A mobile robot's battery is lowered in from above and must land in its place without being measured in. Design what it stands in. Datum: the middle of the pack's front lower edge; distances run rearward.

- Pack: 210 mm wide, 290 long, 150 high, 14 kg, with a flat underside and edges rounded to 4 mm.
- Below is a flat steel floor plate with M6 threads at 82 mm to each side, 11 mm ahead of the datum, and at 25 mm to each side, 312 mm behind it.
- A separate clamp, 110 mm wide, closes the rear. Its foot lies from 290 to 321 mm and shares the rear threads.
- Frame rails stand 120 mm to each side.
- Motors leave 25 mm free ahead of the pack.
- Hard stops stay below 10 m/s², forward or backward.
- Indoor dust; 200 a year.

Guiding and holding the pack takes a floor, two sides and a front stop. One blank of 2 mm S235 gives all of them: laser-cut, bent up and zinc-plated, with no welding and no special tool.

The sides are 212 mm apart inside, which leaves 1 mm on each side of the pack. They are 26 mm high, so they catch it early as it comes down. The stop is 120 mm wide and 18 mm high, bent up from a notch in the floor. In a hard stop it takes at most 14 × 10 = 140 N.

The floor runs on under the clamp's foot, so pack and clamp stand on one level and the rear screws hold both clamp and tray. Two 6.6 mm holes beside the notch take the front screws.

A 140 x 200 mm window saves 0.44 kg. The pack stands on its rim.

The model, in CadQuery:

```python
"""Battery tray. The pack is lowered between its sides, behind the stop.
The origin lies on the ground, 58 ahead of the brief's datum and 42 below it; y runs rearward and z up."""

import cadquery as cq

SKIRT = 34  # lower edge of the robot's body, above the ground
SHEET = 2  # thickness of the tray's sheet, and its inner bend radius
PLATE = 4
BASE_Z = SKIRT + SHEET
FLOOR = BASE_Z + PLATE  # top of the floor plate, on which the tray lies
BATTERY_L = 290
BATTERY_FRONT = 58
BATTERY_REAR = BATTERY_FRONT + BATTERY_L
CRADLE_W, CRADLE_H, CRADLE_STOP, CRADLE_SCREWS, CLAMP_SCREWS = 216, 26, 120, [(-82, 47), (82, 47)], [(-25, 370), (25, 370)]
CRADLE_WINDOW = (140, 200)
CLAMP_FOOT = 31
CLEAR = {3: 3.4, 4: 4.5, 5: 5.5, 6: 6.6, 8: 9}  # clearance holes

front, rear, stop = CRADLE_SCREWS[0][1] - 10, BATTERY_REAR + CLAMP_FOOT, BATTERY_FRONT - SHEET

tray = (
    cq.Workplane("XY", origin=(0, front, FLOOR))
    .box(CRADLE_W, rear - front, CRADLE_H, centered=(True, False, False))
    .edges("|Y and <Z")
    .fillet(2 * SHEET)
    .faces("<Y or >Y or >Z")
    .shell(-SHEET)
)

# the stop is bent up from this notch
notch = (
    cq.Workplane("XY", origin=(0, stop + 4 * SHEET - BATTERY_FRONT / 2, FLOOR))
    .rect(CRADLE_STOP + 6, BATTERY_FRONT)
    .extrude(SHEET)
    .edges("|Z")
    .fillet(1)
)
# the pack stands on the rim of this window
window = (
    cq.Workplane("XY", origin=(0, BATTERY_FRONT + BATTERY_L / 2, FLOOR))
    .rect(*CRADLE_WINDOW)
    .extrude(SHEET)
    .edges("|Z")
    .fillet(15)
)
screws = (
    cq.Workplane("XY", origin=(0, 0, FLOOR))
    .pushPoints(CRADLE_SCREWS + CLAMP_SCREWS)
    .circle(CLEAR[6] / 2)
    .extrude(SHEET)
)
tray = tray.cut(notch).cut(window).cut(screws)

stop_sheet = (
    cq.Workplane("YZ")
    .moveTo(stop + 6 * SHEET, FLOOR)
    .lineTo(stop + 2 * SHEET, FLOOR)
    .tangentArcPoint((stop, FLOOR + 2 * SHEET), relative=False)
    .lineTo(stop, FLOOR + CRADLE_H - 8)
    .lineTo(stop + SHEET, FLOOR + CRADLE_H - 8)
    .lineTo(stop + SHEET, FLOOR + 2 * SHEET)
    .tangentArcPoint((stop + 2 * SHEET, FLOOR + SHEET), relative=False)
    .lineTo(stop + 6 * SHEET, FLOOR + SHEET)
    .close()
    .extrude(CRADLE_STOP / 2, both=True)
)

result = tray.union(stop_sheet)
```
